The back half of a camera ball, 82 mm across, is still to be drawn. It shields a drone's zoom camera and gives the screws of the front half something to bite into.

From the ball's centre, with x toward the lens and y along the pitch axis: the camera reaches back to x = -24 mm, 30 mm wide and 34 mm high. The frame round it has four ears, 3 mm thick about x = 0, at y = ±14, z = ±27. Tapping screws, 2.2 mm, come through the front half and the ears and reach x = -9. The front half has a 2 mm wall and its edge is at x = 0.25. A motor and a stub of 35 mm diameter enter along y, and the ball turns round them between faces at y = ±42.

Light must not shine through the joint at top and bottom. It is a visible part, for dry use; 150 a year.

This half carries almost no load, so a 2 mm wall in sintered PA12 is enough, lacquered to match the front. No mould would pay at this number.

Four bosses, 7 mm across, reach forward to the ears at x = -1.5. Their 1.8 mm pilot holes run to x = -11, so the screws cut their own thread over 7.5 mm and don't bottom. The shell's edge stays 0.25 mm behind the middle. That leaves a 0.5 mm seam, and the clamping force goes through the ears.

To close the seam to light, a thin lip runs inside the joint at top and bottom and reaches x = 2, under the front half's wall. It has about 0.4 mm of play and a tapered edge, so the front slides on without a search. The lip stops at y = ±22, short of the openings for motor and stub. These are 37 mm across and leave 1 mm all round, and flat bosses end at y = ±41.3, 0.7 mm from the fork.

CAD program (CadQuery, mm):

```python
"""Rear shell."""

import math
import cadquery as cq

PILOT = {2.2: 1.8}  # for thread-forming screws in nylon
BALL_D = 82
BALL_WALL = 2
BALL_BOSS_D = 42
BALL_BOSS_Y = 41.3
BALL_OPENING = 37
BALL_SEAM = 0.5  # the shells close on the cradle's ears, not on each other
BALL_RINGS = (24.5, 28.5)
BALL_SCREWS, BALL_EAR = [(y, z) for y in (-14, 14) for z in (-27, 27)], 3


def ball_body():
    """The whole ball, hollow, with its two bosses on the pitch axis y."""
    r = BALL_D / 2
    bosses = [
        (0, -BALL_BOSS_Y), (BALL_BOSS_D / 2, -BALL_BOSS_Y), (BALL_BOSS_D / 2 + 0.5, -36), (24.5, -35.4), (25.5, -30),
        (25.5, 30), (24.5, 35.4), (BALL_BOSS_D / 2 + 0.5, 36), (BALL_BOSS_D / 2, BALL_BOSS_Y), (0, BALL_BOSS_Y),
    ]
    section = (
        cq.Sketch()
        .circle(r)
        .polygon(bosses + bosses[:1])
        .push([(math.sqrt(r * r - y * y), s * y) for y in BALL_RINGS for s in (1, -1)])
        .circle(0.9 / 2, mode="s")
        .reset()
        .circle(r - BALL_WALL, mode="s")
        .push([(BALL_OPENING / 2 - BALL_D / 2, 0)])
        .rect(BALL_D, 2 * BALL_D, mode="s")
        .reset()
        .clean()
    )
    return cq.Workplane("XY").placeSketch(section).revolve(360, (0, 0, 0), (0, 1, 0))


ball_bosses = (
    cq.Workplane("YZ", origin=(-BALL_D / 2, 0, 0))
    .pushPoints(BALL_SCREWS)
    .circle(7 / 2)
    .extrude(BALL_D / 2 - BALL_EAR / 2)
    .intersect(cq.Workplane("XY").sphere(BALL_D / 2 - 1))
)

inner = BALL_D / 2 - BALL_WALL
lip = (
    cq.Workplane("YX")
    .polyline([(inner - 1.5, -3), (inner + 0.5, -3), (inner + 0.5, -0.5), (inner - 0.4, -0.5), (inner - 0.45, 1.5), (inner - 0.8, 2), (inner - 1.5, 2)])
    .close()
    .revolve(360, (0, 0, 0), (0, 1, 0))
    .intersect(cq.Workplane("XY").box(10, 44, 100))
)

front = cq.Workplane("YZ", origin=(-BALL_SEAM / 2, 0, 0)).rect(100, 100).extrude(50 + BALL_SEAM / 2)
pilots = cq.Workplane("YZ", origin=(-11, 0, 0)).pushPoints(BALL_SCREWS).circle(PILOT[2.2] / 2).extrude(11)

result = ball_body().cut(front).union(ball_bosses).union(lip).cut(pilots)
```
